The nose piece of a small indoor rover ties the two halves of its body together across their upright centre seam. 20 a year.

Heights count from the wheel axles, depths backward from the nose.
- The nose is upright from −15.4 to 7.9 mm. It steps back 1.5 mm at 45°, is upright again to 13.7 mm, then slopes back at 41.5° to the horizontal for 19 mm.
- Below −15.4 mm it slopes back at 24° to the horizontal for 13.1 mm, where the belly's hatch begins.
- All these faces are flat for 32 mm to each side of the seam.
- The body has four holes, 1.9 mm wide, square to the slopes and 20 mm to each side of the seam: two 6.5 mm up the upper slope, two 9 mm along the lower one.
- Table legs may knock it. Rooms reach 35 °C, and the body behind is warm.
- It should look like a vehicle's grille.

A flat plate would hold the halves only at the front. I wrap the piece round the nose, so that it grips both slopes and has two screws in each body half. Its inner face follows the nose exactly.

It is PETG, which stands the warmth, printed face down with the flaps rising from the bed. No mould pays at 20 a year.

The width is 60 mm, inside the flat 64. The face is 2 mm thick, and 3.5 mm above the nose's step; the upper flap is 2 mm thick, the lower flap 1.2 mm. The lower flap is 13 mm long and stops just short of the hatch. The upper one rises 14.5 mm and tapers to 32 mm, still leaving material round the screws.

Screw holes are 2.4 mm. The upper pair is slightly countersunk for flat heads; the lower pair takes pan heads, since 1.2 mm is too thin to sink one. Five slots, 54 x 3 mm at a pitch of 5 mm, give the grille its look. The front edges are rounded by 3 mm.

CAD program (FreeCAD, mm):

```python
"""Grille, as it sits on the body: x = 0 is the seam, z = 0 the height of the wheel axles; y = 0 lies 87.5 mm behind the nose, which points to -y."""

import math
import FreeCAD as App
import Part
from FreeCAD import Vector

SHELL_L = 185
SHELL_H = 63
NOSE = SHELL_L / 2
CREST = SHELL_H / 2
DISH = 5
CHIN, LEDGE_Z, LEDGE, BROW = -18, 10, 1.5, 16  # front face of the body's flanks, from below; the flat middle, which carries the grille, lies DISH behind them
CREST_Y = 73.5
CHIN_ANGLE = 24
GRILLE_W, GRILLE_T, GRILLE_TOP_W = 60, 2, 32
GRILLE_RISE, GRILLE_RETURN, RETURN_T = 14.5, 13, 1.2  # along the upper and the lower slope
SLOT_L, SLOT_W, SLOT_PITCH, SLOTS, SLOT_Z = 54, 3, 5, 5, -2.5
GRILLE_SCREW_XS, GRILLE_SCREW_UP, GRILLE_SCREW_LOW = (-20, 20), 6.5, 9
TRIM_CLEAR = 2.4
TRIM_SINK = 0.6


def bore(d, depth, lead):
    """What a hole takes away below z = 0, with its lead-in."""
    shaft = Part.makeCylinder(d / 2, depth, Vector(0, 0, -depth))
    return shaft.fuse(Part.makeCone(d / 2, d / 2 + lead, lead, Vector(0, 0, -lead)))


def drill(shape, places, d, depth, lead):
    return shape.cut([bore(d, depth, lead).transformed(place.toMatrix()) for place in places])


BROW_ANGLE = math.degrees(math.atan2(CREST - BROW, NOSE - LEDGE - CREST_Y))
half_turn = lambda angle: math.tan(math.radians(angle / 2))


def side_profile(dish):
    """The front of the shell seen from the side, clockwise from the chin to the crest, then the keel; dish: how far it lies behind the flanks."""
    nose, top = NOSE - dish, CREST - dish
    chin = CHIN + dish * half_turn(90 - CHIN_ANGLE) * 0.8
    ledge, brow = LEDGE_Z - dish * half_turn(45), BROW - dish * half_turn(90 - BROW_ANGLE)
    crest = CREST_Y - dish * half_turn(BROW_ANGLE)
    front = [(-nose, chin), (-nose, ledge), (LEDGE - nose, ledge + LEDGE), (LEDGE - nose, brow), (-crest, top)]
    return [*front, ((chin + CREST) / math.tan(math.radians(CHIN_ANGLE)) - nose, -CREST)]


MIDDLE = side_profile(DISH)


def on_slope(corner, toward, along, x, lift=0.0):
    """A place on the middle's upper or lower front slope, z outward."""
    way = (Vector(0, *toward) - Vector(0, *corner)).normalize()
    out = Vector(0, -abs(way.z), math.copysign(way.y, way.z))
    return App.Placement(Vector(x, *corner) + way * along + out * lift, App.Rotation(Vector(0, 0, 1), out))


def grille_screws(xs, lift=0.0):
    return [on_slope(*slope, x, lift) for slope in ((MIDDLE[3], MIDDLE[4], GRILLE_SCREW_UP), (MIDDLE[0], MIDDLE[-1], GRILLE_SCREW_LOW)) for x in xs]


chin, brow = MIDDLE[0], MIDDLE[3]
upper = lambda along, lift=0.0: on_slope(brow, MIDDLE[4], along, 0, lift)
lower = lambda along, lift=0.0: on_slope(chin, MIDDLE[-1], along, 0, lift)
yz = lambda place: (place.Base.y, place.Base.z)
face = chin[0] - GRILLE_T
top_corner = (face, upper(0, GRILLE_T).Base.z - (upper(0, GRILLE_T).Base.y - face) * math.tan(math.radians(BROW_ANGLE)))
low_corner = (face, lower(0, RETURN_T).Base.z + (lower(0, RETURN_T).Base.y - face) * math.tan(math.radians(CHIN_ANGLE)))

section = [yz(lower(GRILLE_RETURN)), *MIDDLE[:4], yz(upper(GRILLE_RISE)), yz(upper(GRILLE_RISE, GRILLE_T)), top_corner, low_corner, yz(lower(GRILLE_RETURN, RETURN_T))]
outline = Part.makePolygon([Vector(-GRILLE_W / 2, y, z) for y, z in section + section[:1]])
grille = Part.Face(outline).extrude(Vector(GRILLE_W, 0, 0))
front_edges = [e for e in grille.Edges if abs(e.CenterOfMass.x) < 1e-4 and abs(e.CenterOfMass.y - face) < 1e-4]
grille = grille.makeFillet(3, front_edges)

# the upper flap tapers
wide, narrow, length = GRILLE_W / 2, GRILLE_TOP_W / 2, GRILLE_RISE + 0.5
corners = [(-wide, -2 * length), (wide, -2 * length), (wide, -length), (narrow, 0), (-narrow, 0), (-wide, -length)]
outline = Part.makePolygon([Vector(x, y, -2 * GRILLE_T) for x, y in corners + corners[:1]])
flap = Part.Face(outline).extrude(Vector(0, 0, 4 * GRILLE_T))
flap_edges = [e for e in flap.Edges if abs(e.CenterOfMass.z) < 1e-4 and e.CenterOfMass.y > -1.5 * length]
flap = flap.makeFillet(4, flap_edges)
around = Part.makeBox(2 * GRILLE_W, 2 * length + 6, 4 * GRILLE_T, Vector(-GRILLE_W, -length - 3, -2 * GRILLE_T)).cut(flap)
grille = grille.cut(around.transformed(upper(GRILLE_RISE).toMatrix()))

slots = []
r, end = SLOT_W / 2, (SLOT_L - SLOT_W) / 2
for i in range(SLOTS):
    z = SLOT_Z + (i - (SLOTS - 1) / 2) * SLOT_PITCH
    slot = Part.Wire([
        Part.LineSegment(Vector(-end, face, z - r), Vector(end, face, z - r)).toShape(),
        Part.Arc(Vector(end, face, z - r), Vector(end + r, face, z), Vector(end, face, z + r)).toShape(),
        Part.LineSegment(Vector(end, face, z + r), Vector(-end, face, z + r)).toShape(),
        Part.Arc(Vector(-end, face, z + r), Vector(-end - r, face, z), Vector(-end, face, z - r)).toShape(),
    ])
    slots.append(Part.Face(slot).extrude(Vector(0, 2 * GRILLE_T, 0)))
grille = grille.cut(slots)

grille = drill(grille, grille_screws(GRILLE_SCREW_XS, GRILLE_T)[:2], TRIM_CLEAR, GRILLE_T, TRIM_SINK)
grille = drill(grille, grille_screws(GRILLE_SCREW_XS, RETURN_T)[2:], TRIM_CLEAR, RETURN_T, 0.2)

result = grille.removeSplitter()
Part.show(result)
```
